- Recovery pull: 4.4 kN straight back on the cable of a sewer crawler. This part passes it to the hull and closes the hull's rear end.
- Datum: hull's rear face, x and z from its middle.
- Hull: 66 x 59 mm, M5 threads at x ±27, z ±23.5, lead opening 30 x 22 mm at z 7, lid top at z 33.5, rising to z 37.5 from 17 mm ahead of the datum.
- Cable socket: 28 mm barrel, 26.4 mm wide at its hinge, swings from level to upright on two hollow pins. Pins: 11.9 mm from their inner ends at x ±7.5, widening to 13.9 mm between x ±16.4 and ±17.4, flanges at x ±27, M2 screws 9.5 mm above and below. Cores enter them from ahead at x ±19.7. The pins' 1 mm O-rings seal in this part's bores at x ±14.9 and ±24.6.
- Also carries a rear camera (14 mm body, flange 32 x 18 x 3, M2 screws 23 mm apart) that looks over the level 26 mm plug, a gas valve M8 x 1, and a forward-facing M10 x 1 socket above the lid, whose 10 mm plug reaches 22.5 mm ahead of the datum.
- 1 bar, sewage. 200 a year.

Each hinge side takes 2.2 kN. The lugs are 13.5 mm thick, and the metal over the 14 mm bore is 6 mm high. Less the M2 hole, about 71 mm² carries half a lug's load at 16 MPa. The socket holds each pin between x 7.5 and 13.2, so it pulls 9.3 mm inside the middle of that section, and bending adds up to 63 MPa. About 80 MPa in all, a third of the 240 MPa yield, is easy for 6061-T6, milled from one billet so that no joint lies between lugs and screws.

The hinge stands 14 mm behind the block's face, the barrel's own radius, so the upright socket stops against it. A shelf 14 mm below the hinge stops it level. The camera sits 1 mm under the face, out of the socket's way.

A 36 mm wide neck rises to z 55. It holds the camera and the forward socket at z 43, over plug and lid, with the valve on top.

A 14 mm deep pocket joins the hull's opening to valve and leads, inside a groove for 1.5 mm cord. The block is 26 mm thick, and the M5 heads sink 6 mm, leaving 20 mm clamped. The block is anodised, bores included.

CAD program (build123d, mm):

```python
"""Tail block. Closes the hull, and carries the cable hinge, the rear camera, the head cable's socket and the valve

The origin lies 218 mm ahead of the middle of the hull's rear face; y runs to the rear, z up.
"""

from build123d import *

PITCH = {1.6: 0.35, 2: 0.4, 2.5: 0.45, 3: 0.5, 4: 0.7, 5: 0.8, 6: 1}
CLEAR = {1.6: 1.8, 2: 2.2, 2.5: 2.7, 3: 3.4, 4: 4.5, 5: 5.5, 6: 6.6}
COUNTERBORE = {1.6: 3.3, 2: 4.2, 3: 6, 5: 9}
LEAD = 0.5  # lead-in of seats and shaft ends
GROOVE_W = 2
GROOVE_DEPTH = 1.15
GROOVE_OFF = 1.8
HALF_W = 33
HALF_H = 29.5
TAIL_Y = 218
TAIL_T, TAIL_TOP, TAIL_NECK = 26, 55, 36
TAIL_SCREWS = [(x, z) for x in (27, -27) for z in (23.5, -23.5)]
TAIL_POCKET = (45, 27, 8.5, 14)  # width, height, middle, depth
TAIL_PORT_Z, VALVE_Y, REAR_CAMERA, REAR_SUNK = 43, 227, (14, 12, 11.5), 1  # camera: body, length, screws
HEAD_PORT = (10, 5.5, 2.5)  # the head cable's socket: its fine thread, that thread's length, its flange
SOCKET_D = 28
HINGE_Y = TAIL_Y + TAIL_T + SOCKET_D / 2
LUG_X, LUG_R, SHELF = (13.5, 27), 13, (21, -18.5)
HINGE_PIN_D = 12
HINGE_WAY = 5
HINGE_WAY_X = 19.7
HINGE_SCREW_R = 9.5
HINGE_WIDE, HINGE_STEP = 14, 16.2  # the lug's bore widens before the cores' way, so that no ring is squeezed over its edge
UP = (0, 0, 1)
LEFT = (1, 0, 0)
AHEAD = (0, -1, 0)
ASTERN = (0, 1, 0)
SIDES = (1, -1)  # the crawler's left, then its right


def spot(x, y, z, way=UP, first=None):
    """A place whose z axis points along way, and whose x axis points along first."""
    return Plane((x, y, z), x_dir=first or (LEFT if way[2] else UP), z_dir=way).location


def across(y):
    """The plane across the crawler at y. Its sketches read (x, z) and extrude forward."""
    return Plane.XZ.offset(-y)


def turned(*outline, mode=Mode.ADD):
    """Revolves a closed outline of (diameter, z) about the z axis of each active location."""
    add(Solid.revolve(Face(Wire.make_polygon([(d / 2, 0, z) for d, z in outline])), 360, Axis.Z), mode=mode)


def hole(*steps):
    """Cuts a stepped hole of (diameter, depth) at each active location."""
    closed = [(0, steps[0][1]), *steps] + ([(0, steps[-1][1])] if steps[-1][0] else [])
    turned(*[(d, -depth) for d, depth in closed], mode=Mode.SUBTRACT)


def plain(d, depth):
    hole((d, 0), (d, depth))


def tapped(d, depth):
    """A blind thread, with two pitches of tap drill beneath it."""
    core, end = d - PITCH[d], depth + 2 * PITCH[d]
    hole((d, 0), (d, depth), (core, depth), (core, end), (0, end + 0.3 * core))


def counterbored(d, seat, depth):
    hole((COUNTERBORE[d], 0), (COUNTERBORE[d], seat), (CLEAR[d], seat), (CLEAR[d], depth))


def mouth(d, depth=0, lead=LEAD):
    """The lead-in of a seat, as steps of a hole."""
    return (d + 2 * lead, depth), (d, depth + lead)


def rounded(width, height, radius, at=(0, 0)):
    with BuildSketch(mode=Mode.PRIVATE) as outline:
        with Locations(at):
            RectangleRounded(width, height, radius)
    return outline.sketch


def seal_line(width, height, radius, at=(0, 0)):
    """The middle line of the seal round an opening, as a function of an offset from it."""
    return lambda off: rounded(width + 2 * (GROOVE_OFF + off), height + 2 * (GROOVE_OFF + off), radius + GROOVE_OFF + off, at)


def groove(line, plane, width=GROOVE_W, depth=GROOVE_DEPTH):
    """Cuts an O-ring groove along line into the face that lies in plane."""
    with BuildSketch(plane, mode=Mode.PRIVATE) as band:
        add(line(width / 2))
        add(line(-width / 2), mode=Mode.SUBTRACT)
    extrude(band.sketch, amount=depth, dir=-plane.z_dir, mode=Mode.SUBTRACT)


TAIL_ROOM = (*TAIL_POCKET[:2], 4.2, (0, TAIL_POCKET[2]))
TAIL_FACE = TAIL_Y + TAIL_T
HINGE_SCREWS = [(HINGE_Y, s * HINGE_SCREW_R) for s in SIDES]
REAR_FLANGE = (32, 18, 3)
REAR_SEAT_Y = TAIL_FACE - REAR_SUNK - REAR_FLANGE[2]  # the camera lies under the face that stops the socket

shelf = -SOCKET_D / 2
with BuildPart() as tail:
    with BuildSketch(across(TAIL_FACE)) as outline:
        RectangleRounded(2 * HALF_W, 2 * HALF_H, 5)
        with Locations((0, TAIL_TOP)):
            RectangleRounded(TAIL_NECK, TAIL_TOP, 6, align=(Align.CENTER, Align.MAX))
        fillet([v for v in outline.vertices() if abs(abs(v.X) - TAIL_NECK / 2) + abs(v.Y - HALF_H) < 0.01], 6.2)
    extrude(amount=TAIL_T)
    with BuildSketch(Plane.YZ) as lug:
        Polygon((TAIL_FACE, SHELF[1]), (HINGE_Y + SHELF[0], SHELF[1]), (HINGE_Y + SHELF[0], shelf), (HINGE_Y + LUG_R, shelf), (HINGE_Y + LUG_R, LUG_R), (TAIL_FACE, LUG_R), align=None)
        fillet(lug.vertices().group_by(Axis.Y)[-1].sort_by(Axis.X)[-1], LUG_R)
    extrude(amount=LUG_X[1], both=True)
    with BuildSketch(across(HINGE_Y + SHELF[0])):
        add(rounded(2 * LUG_X[0], 40, 4.2, (0, shelf + 20)))
    extrude(amount=HINGE_Y + SHELF[0] - TAIL_FACE, mode=Mode.SUBTRACT)
    with BuildSketch(across(TAIL_Y + TAIL_POCKET[3])):
        add(rounded(*TAIL_ROOM))
    extrude(amount=TAIL_POCKET[3], mode=Mode.SUBTRACT)
    groove(seal_line(*TAIL_ROOM), across(TAIL_Y))
    with BuildSketch(across(TAIL_FACE)):
        with Locations((0, TAIL_PORT_Z)):
            SlotOverall(REAR_FLANGE[0] + 0.4, REAR_FLANGE[1] + 0.4)
    extrude(amount=TAIL_FACE - REAR_SEAT_Y, mode=Mode.SUBTRACT)
    with Locations(spot(0, REAR_SEAT_Y, TAIL_PORT_Z, ASTERN, LEFT)):
        hole(*mouth(REAR_CAMERA[0] + 0.1), (REAR_CAMERA[0] + 0.1, REAR_SEAT_Y - VALVE_Y - 1))
        with GridLocations(2 * REAR_CAMERA[2], 0, 2, 1):
            tapped(2, 5.5)
    with Locations((0, VALVE_Y, TAIL_TOP)):
        hole((8, 0), (8, 5.5), (7, 5.5), (7, TAIL_TOP - TAIL_POCKET[2]))  # M8 x 1 for the valve
    with Locations(spot(0, TAIL_Y, TAIL_PORT_Z, AHEAD)):
        d, length = HEAD_PORT[0], HEAD_PORT[1] + LEAD
        hole((d, 0), (d, length), (d - 1, length), (d - 1, VALVE_Y + 2 - TAIL_Y))  # M10 x 1 for the head cable's socket
    with Locations(*[spot(x, TAIL_FACE, z, ASTERN) for x, z in TAIL_SCREWS]):
        counterbored(5, TAIL_T - 20, TAIL_T)
    for s in SIDES:
        with Locations(spot(s * HINGE_WAY_X, TAIL_Y, 0, AHEAD)):
            plain(HINGE_WAY, HINGE_Y - TAIL_Y)
        with Locations(spot(s * LUG_X[1], HINGE_Y, 0, (s, 0, 0))):
            hole(*mouth(HINGE_WIDE), (HINGE_WIDE, LUG_X[1] - HINGE_STEP - 1), (HINGE_PIN_D, LUG_X[1] - HINGE_STEP), (HINGE_PIN_D, LUG_X[1] - LUG_X[0]))
        with Locations(*[spot(s * LUG_X[1], y, z, (s, 0, 0)) for y, z in HINGE_SCREWS]):
            tapped(2, 4.5)

result = tail.part
```
